Every wheel on our tracked robot is two discs on two hubs, 24 hubs a robot and 2,400 a year. Each hub joins a bearing, a disc and the tube between the discs.

Use the wheel's axis, with z outwards from a plane 20 mm off the track's centre plane.

- Bearing 6001 (12 x 28 x 8, inner ring 17.1): z = 7 to 15, put in from outside.
- Tube: a 16.05 mm end, 9 long, to be pressed in from z = -3 to 6.
- Disc: 33.2 bore, seated at z = 18.4, three M4 screws on a 48 circle.
- Cap: ribs on a 27.9 circle reach in to z = 17.

When a track is changed, the disc is off and the track slides over the hub along the axis. Its lugs' tips, 7 mm long, then come within 25 mm of the axis. A wheel can take a 1 kN blow, shared by its two hubs, and turns at 350 rpm in wet grit.

The fits decide the process. I turn the hub from 6061-T6 bar and cut the seats for bearing, tube and disc in one chucking, so they run true to each other. Anodising guards it against water.

The bearing's seat is 27.98 mm, a light press. The mouth beyond it opens to 28.3, which lets the bearing in easily and receives the cap's ribs. The floor is relieved inside 24.4 mm, so it touches only the outer ring. The tube's bore is 16 mm, which gives 0.05 mm of press.

The disc sits on a 6 mm thick flange, centred by a 33 mm boss. The screws need metal at 24 mm radius, so the flange goes out to 28, and there it would catch the lugs at 25. Three flats at 17.5 mm, between the screws, solve that: turn one to the lug and the track slides past with 7.5 mm to spare. Behind the flange, the body steps down to a 24 mm neck round the tube.

The model, in FreeCAD:

```python
"""Wheel hub. Holds a bearing, and a disc on its three-cornered flange; the track's lugs pass its flats."""

import FreeCAD as App
import Part
from FreeCAD import Vector

LEAD_IN = 0.5
DISC_WALL = 2.6
HUB_TOP = 21
WHEEL_BEARING = (12, 28, 8, 17.1)
HUB_BORE, HUB_SEAT, HUB_MOUTH = WHEEL_BEARING[1] - 0.02, 7, WHEEL_BEARING[1] + 0.3  # the seat is N7
HUB_NECK_D, HUB_NECK, HUB_CUP_D, HUB_CUP = 24, -3, 33, 3  # diameters, and the heights at which they begin
HUB_FLANGE_R, HUB_FLANGE, HUB_FLAT = 28, 6, 17.5
HUB_FACE = HUB_TOP - DISC_WALL
HUB_END = HUB_TOP - 0.2
CAP_SCREW_R = 24
SPACER_SEAT = 16


def half_section(points):
    """The (radius, height) outline of a round piece, ready to revolve about Z."""
    corners = [Vector(r, 0, z) for r, z in points]
    return Part.Face(Part.makePolygon(corners + corners[:1]))


def hub_bore():
    """The (radius, height) outline from the mouth down to the spacer's seat; the floor bears on the outer ring only."""
    mouth, seat, land = HUB_MOUTH / 2, HUB_BORE / 2, HUB_SEAT + WHEEL_BEARING[2] + LEAD_IN
    return [(mouth + LEAD_IN, HUB_END), (mouth, HUB_END - LEAD_IN), (mouth, land + LEAD_IN), (seat, land), (seat, HUB_SEAT), (seat - 1.8, HUB_SEAT), (seat - 1.8, HUB_SEAT - 1), (SPACER_SEAT / 2, HUB_SEAT - 1)]


neck, cup, back, c = HUB_NECK_D / 2, HUB_CUP_D / 2, HUB_FACE - HUB_FLANGE, LEAD_IN
hub = half_section([*hub_bore(), (SPACER_SEAT / 2, HUB_NECK + c / 2), (SPACER_SEAT / 2 + c / 2, HUB_NECK), (neck - c, HUB_NECK), (neck, HUB_NECK + c), (neck, HUB_CUP), (cup - c, HUB_CUP), (cup, HUB_CUP + c),
                    (cup, back), (HUB_FLANGE_R, back), (HUB_FLANGE_R, HUB_FACE), (cup, HUB_FACE), (cup, HUB_END - c), (cup - c, HUB_END)])
hub = hub.revolve(Vector(0, 0, 0), Vector(0, 0, 1), 360)

flat = Part.makeBox(HUB_FLANGE_R, 2 * HUB_FLANGE_R, HUB_END, Vector(HUB_FLAT, -HUB_FLANGE_R, 0))
screw = Part.makeCylinder(4 / 2, HUB_FLANGE + 2, Vector(CAP_SCREW_R, 0, back - 1))  # M4
for angle in (0, 120, 240):
    hub = hub.cut(flat.rotated(Vector(0, 0, 0), Vector(0, 0, 1), angle + 60))
    hub = hub.cut(screw.rotated(Vector(0, 0, 0), Vector(0, 0, 1), angle))

result = hub.removeSplitter()
Part.show(result)
```
